A battery of up to 1.5 kg is strapped down on a quadcopter's flat metal deck and must neither slide nor rest on the screws there. With y toward the tail from the craft's centre, button heads 5.7 mm across and 1.65 mm high stand at (±20, ±34.5). The deck is 42 mm wide between y -20 and 14, widens to 47 mm at y 41, and is 36 mm wide from y 62 back to a cable notch at y 94. Design the layer between deck and battery, for outdoor use, 2,000 a year.

Grip and height are all that this part has to give. Rubber sheet 3 mm thick, with adhesive on its back, holds the pack 1.35 mm above the screw heads. A steel-rule die cuts it in one stroke, so any outline costs the same.

The pad follows the deck just inside its edge, up to 42 mm wide and about 111 mm long. It starts at y -29, behind the front screws, and ends at y 82, ahead of the cable notch.

The rear pair of screws falls within its length. There each side has a V-shaped notch that comes in to about 14 mm from the centre line and leaves more than 2 mm round the heads. All corners are rounded, so that they are less likely to peel when a pack is dragged off.

The model, in CadQuery:

```python
"""Battery pad."""

import cadquery as cq

PAD_T = 3
PAD_HALF_OUTLINE = [(0, -30, 10), (20.5, -21, 3), (20.5, 26, 2), (13, 34.5, 3), (21, 43, 2), (21, 48, 5), (17.5, 61, 10), (17.5, 79, 2), (0, 82, 20)]


def mirrored(half):
    """A whole outline from its +x half."""
    return [*half, *[(-x, y, r) for x, y, r in reversed(half) if x]]


def outline(corners):
    """A sketch within straight lines, each corner rounded by its own radius."""
    points = [(x, y) for x, y, _ in corners]
    sketch = cq.Sketch().polygon([*points, points[0]])
    for x, y, r in corners:
        if r:
            sketch = sketch.reset().vertices(cq.selectors.NearestToPointSelector((x, y, 0))).fillet(r)
    return sketch.reset()


pad = cq.Workplane("XY").placeSketch(outline(mirrored(PAD_HALF_OUTLINE))).extrude(PAD_T)

result = pad
```
